This shaft joins the height knob of a wafer probe station to the belt pulley beneath it. From the top of the housing in which it turns: two bearings of 15 x 24 x 5 mm, with a 3 mm sleeve between their inner rings, lie 3 to 16 mm down, under a lip with a 21 mm opening; the pulley, bored 15 mm, follows from 16 to 34 mm down, with its set screw at 21 mm; the knob, bored 15 mm and 20 mm deep, has its underside 35 mm up and its set screw at 45 mm. Bearings are in place before the shaft comes in from above, the hand turns it with an estimated 0.2 N m, the room is clean and dry, and 60 shafts a year are needed.

Strength doesn't decide here: 0.2 N m on 15 mm gives 16T/πd³ = 0.3 MPa. The bearings' bore sets the diameter, and pulley and knob share it.

The fits differ, though. The journal is ground to 15.005 mm, so the inner rings sit without play. Both ends are 14.98 mm, so the shaft slips through the bearings until its journal meets them, and pulley and knob go on by hand.

A collar of 17.5 mm reaches down through the housing's lip. It bears on the upper inner ring and clears the 21 mm opening all round. With the pulley against the lower ring, the shaft can move neither way. A relief 1.3 mm wide beside the collar lets the grinding wheel run out.

Each set screw has a flat 7 mm long and 0.5 mm deep, so the mark that it leaves can't jam the hub. Both flats face the same way. The shaft is turned from stainless 303, 89 mm long.

The model, in OpenSCAD:

```openscad
// Knob shaft. z = 0 is the top of the housing.

$fn = 96;

SLIP = 0.02;  // clearance of a hub that is pushed on by hand
UNDERCUT = [1.3, 0.4];  // width, and depth on the diameter, of a grinding relief
LIFT_BEARING = [15, 28, 7];
JOURNAL = LIFT_BEARING[0] + 0.005;
SHAFT_D = LIFT_BEARING[0] - SLIP;
SHAFT_FLAT = LIFT_BEARING[0] / 2 - 0.5;
FLAT_L = 7;
NUT_SHOULDER = 3;
NUT_Z = 276;
NUT_FLANGE = 4;
LIFT_BLOCK_H = 32;
NUT_COLLAR_D = 17.5;
LIFT_BLOCK_Z = NUT_Z + NUT_FLANGE;
SMALL_PULLEY_HUB = 13.5;
SMALL_PULLEY_RIM = 4.5;
SMALL_PULLEY_SET = 8.5;
FINE_BELT_Z = LIFT_BLOCK_Z + LIFT_BLOCK_H + SMALL_PULLEY_HUB;
KNOB_Z = 390;
KNOB_BORE = 20;
HOUSING_Z = 297;
HOUSING_H = 58;
HOUSING_ROOF = FINE_BELT_Z + SMALL_PULLEY_HUB - HOUSING_Z;

zero = HOUSING_Z + HOUSING_H;
low = FINE_BELT_Z - SMALL_PULLEY_RIM - zero;
top = KNOB_Z + KNOB_BORE - zero;
seated = HOUSING_ROOF - HOUSING_H;

// Revolves an outline of (diameter, z) about z.
module turned(profile) {
    rotate_extrude()
        polygon([for (p = profile) [p[0] / 2, p[1]]]);
}

// Outline of the grinding relief with which a bearing's journal leaves its shoulder.
function journal(shoulder, way) =
    let (width = UNDERCUT[0], root = LIFT_BEARING[0] - UNDERCUT[1])
    [[JOURNAL, shoulder + way * width], [root, shoulder + way * width], [root, shoulder]];

difference() {
    turned(concat(
        [[0, low], [SHAFT_D - 1, low], [SHAFT_D, low + 0.5], [SHAFT_D, seated], [JOURNAL, seated]],
        journal(-NUT_SHOULDER, -1),
        [[NUT_COLLAR_D, -NUT_SHOULDER], [NUT_COLLAR_D, 2], [SHAFT_D, 2],
         [SHAFT_D, top - 0.5], [SHAFT_D - 1, top], [0, top]]
    ));
    for (z = [FINE_BELT_Z + SMALL_PULLEY_SET, KNOB_Z + KNOB_BORE / 2])
        translate([-5, SHAFT_FLAT, z - zero - FLAT_L / 2])
            cube([10, SHAFT_D - SHAFT_FLAT, FLAT_L]);
}
```
